A breaker's handle must wind a spring arbor 60° clockwise, seen from the front, and then spring back 60° while the arbor stays; this part links the two. On their common axis, from the front plate's outer face, the handle's 14 mm bore runs from 3.5 to 48.5 ahead with a level 5 mm pin at 20, and an upright 5 mm stop pin lies 1 ahead. The plate is 1.5 thick with a 16 mm hole, and on its front lies a 3 mm face plate with a 14.2 mm hole; openings through both let the stop pin turn 60°. Behind them come a 6 mm spring peg at 10, leaning 65° right of upright, the arbor's 14 mm spigot from 13.9 to 25.7 with an upright 5 mm driving pin at 18.5, and a 20 mm bearing from 21.3 to 25.3, with a cam closing the room at 25.7; the hand gives 220 N at a 58 mm radius, indoors, 400 a year.

Driving one way and running free the other takes a pair of slots round the driving pin. They are 5.1 wide and let it turn 60°, and one end of each pushes the pin when the handle winds. The ends are round like the pin, so it beds on about 5 x 2 mm inside its chamfer: 220 x 58 / (2 x 8) = 800 N, or 80 MPa.

The sleeve is turned from S355 in one piece. A 14 mm neck goes 43 into the handle. Behind the front plate the body grows to 20, so it cannot be pulled out through the 16 mm hole. That diameter also runs in the rear bearing and leaves a 3 mm wall round the arbor's spigot, which a reamed bore 12 deep keeps in line.

Cross holes take the handle's pin, the stop pin and the spring peg. The slots are milled, and the finished sleeve is zinc plated.

CAD program (build123d, mm):

```python
"""Handle sleeve. Its slots drive the spring arbor one way only, so that the handle springs back from a closed breaker.

Its origin is on the axis at the driving pin, 18.5 behind the front plate's outer face; x runs to the rear and z up.
The sizes that end in _X, and SLEEVE_END, are counted from the breaker's panel, 380 behind that face.
"""

import math
from build123d import *

def polar(radius, degrees, origin=(0, 0)):
    return (origin[0] + radius * math.cos(math.radians(degrees)), origin[1] + radius * math.sin(math.radians(degrees)))


THIN = 1.5
PLAY = 0.06
SHAFT_D = 14
HANDLE_SWING = 60
HANDLE_X = (-458, -383.5)
HANDLE_PIN_X = -400
SLEEVE_D = 20
SLEEVE_X = -361.5
SLEEVE_END = -354.5
SLEEVE_SLOT = 5.1
HANDLE_STOP_X = -381
HANDLE_STOP_D = 5
SLEEVE_PEG_X = -370
SLEEVE_PEG_ANGLE = 155
PEG_D = 6
FRONT_X = -380
END_FLOAT = 0.2
SPIGOT_L = 12
CUT = Mode.SUBTRACT


def outline(*points):
    """A polygon; a third number rounds that corner."""
    with BuildSketch() as sketch:
        corners = [p[:2] for p in points]
        clockwise = sum(a[0] * b[1] - a[1] * b[0] for a, b in zip(corners, corners[1:] + corners[:1])) < 0
        Polygon(*(corners[::-1] if clockwise else corners), align=None)
        for u, v, radius in (p for p in points if len(p) == 3):
            fillet(sketch.vertices().sort_by_distance((u, v, 0))[0], radius)
    return sketch.sketch


def discs(diameter, *centres):
    with BuildSketch() as sketch:
        with Locations(*(centres or [(0, 0)])):
            Circle(diameter / 2)
    return sketch.sketch


PLANES = {"x": Plane.YZ, "y": Plane.XZ, "z": Plane.XY}
X, Y, Z = Vector(1, 0, 0), Vector(0, 1, 0), Vector(0, 0, 1)
WAYS = {"x": X, "y": Y, "z": Z}


def pad(sketch, axis, start, end, mode=Mode.ADD, draft=0):
    """Extrudes a sketch along an axis; it lies in (y, z), (x, z) or (x, y). Draft narrows it toward the end."""
    plane = Plane(WAYS[axis] * start, PLANES[axis].x_dir, PLANES[axis].z_dir)
    faces = (plane * sketch).faces()
    way = WAYS[axis] * math.copysign(1, end - start)
    extrude([f if f.normal_at().dot(way) > 0 else -f for f in faces], abs(end - start), dir=way, taper=draft, mode=mode)


def holes(diameter, centres, axis, start=-600, end=600, draft=0):
    pad(discs(diameter, *centres), axis, start, end, CUT, draft)


def turned(*steps, bore=0, axis="z", edge=0, mode=Mode.ADD):
    """Revolves steps (diameter, from, to), given in rising order; edge chamfers both ends."""
    rim = [p for d, a, b in steps for p in ((d / 2, a), (d / 2, b))]
    if edge:
        (r0, a), (r1, b) = rim[0], rim[-1]
        rim = [(r0 - edge, a), (r0, a + edge), *rim[1:-1], (r1, b - edge), (r1 - edge, b)]
    section = outline((bore / 2, steps[0][1]), *rim, (bore / 2, steps[-1][2]))
    radial = Y if axis == "x" else X
    revolve(Plane((0, 0, 0), radial, radial.cross(WAYS[axis])) * section, Axis((0, 0, 0), WAYS[axis]), mode=mode)


def pin_slots(turn):
    """Two slots at x = 0, in which an upright cross pin can turn so far about x."""
    for way in (-90, 90):
        pad(outline((0, 0), polar(SLEEVE_D, way), polar(SLEEVE_D, way + turn)), "x", -SLEEVE_SLOT / 2, SLEEVE_SLOT / 2, CUT)
    with Locations(Rot(0, 0, 0), Rot(turn, 0, 0)):
        Cylinder(SLEEVE_SLOT / 2, 2 * SLEEVE_D, mode=CUT)


neck, end = FRONT_X + THIN + END_FLOAT - SLEEVE_X, SLEEVE_END - SLEEVE_X
with BuildPart() as part:
    turned((SHAFT_D - PLAY, HANDLE_X[1] - 43 - SLEEVE_X, neck), (SLEEVE_D - PLAY, neck, end), axis="x", edge=0.6)
    holes(SHAFT_D, [(0, 0)], "x", end - SPIGOT_L, end)
    pin_slots(HANDLE_SWING)
    holes(5, [(HANDLE_PIN_X - SLEEVE_X, 0)], "y")
    holes(HANDLE_STOP_D, [(HANDLE_STOP_X - SLEEVE_X, 0)], "z")
    with Locations(Pos(SLEEVE_PEG_X - SLEEVE_X, 0, 0) * Rot(SLEEVE_PEG_ANGLE - 90, 0, 0)):
        Cylinder(PEG_D / 2, 2 * SLEEVE_D, mode=CUT)

result = part.part
```
